Two cross members join the side arms of a lifting table and carry the tracks on which its deck rolls forward.

- Arms: steel plates whose inner faces stand 789 mm either side of the centre line.
- Tracks: channels resting on top of the member, their backs 718 mm from the centre line and their flanges 30 mm inward.
- Vertical load: up to 4.2 kN on one member, half at each track.
- An air cylinder that shifts the deck is mounted at mid-length. It pushes with 1.2 kN, level and square to the member, 40 mm above its top.
- Air tubes run below; stay within 60 mm under the tracks.
- Bottling hall, occasional splashes.
- 40 pieces a year.

The vertical load enters close to the arms, so it bends the member little: 2.1 kN x 0.086 m = 181 N m. The cylinder's push at mid-span is worse: 1.2 kN x 1.578 m / 4 = 473 N m, and it acts sideways.

I therefore lay a 100 x 50 x 3 mm tube flat. Its 100 mm width lies along the push, which gives about 21 MPa; the vertical load gives 12 MPa. Set on edge, the tube would stand 100 mm high and foul the air tubes.

The piece is S235 tube sawn square to 1,578 mm, the distance between the arms, ready for welding. It needs no holes, since tracks and cylinder mounting can be welded on. A closed section also resists the twist from a push above its top.

CAD program (FreeCAD, mm):

```python
"""Table bearer, drawn standing on one end.

Z runs from arm to arm, with the centre line at half the length (z = 789); X is the way of the cylinder's push.
"""

import FreeCAD as App
import Part
from FreeCAD import Vector

TUBE_100 = (100, 50, 3)
TRACK = (65, 30, 6)  # channel for 52.5 combined rollers
ROLLER_GAP = 5
FRAME_D = 150
OUTER_Y = 990
INNER_Y = OUTER_Y - FRAME_D
CARRIAGE_Y, CARRIAGE_T = INNER_Y - TRACK[1] - ROLLER_GAP, 16  # outer face of the carriage plates


def rounded_bar(w, h, r, length):
    bar = Part.makeBox(w, h, length, Vector(-w / 2, -h / 2, 0))
    corners = [e for e in bar.Edges if e.BoundBox.ZLength > length / 2]
    return bar.makeFillet(r, corners)


def box_section(w, h, wall, length):
    outer = rounded_bar(w, h, 1.5 * wall, length)
    inner = rounded_bar(w - 2 * wall, h - 2 * wall, 0.5 * wall, length)
    return outer.cut(inner)


section = TUBE_100
length = 2 * (CARRIAGE_Y - CARRIAGE_T)

result = box_section(*section, length)
Part.show(result)
```
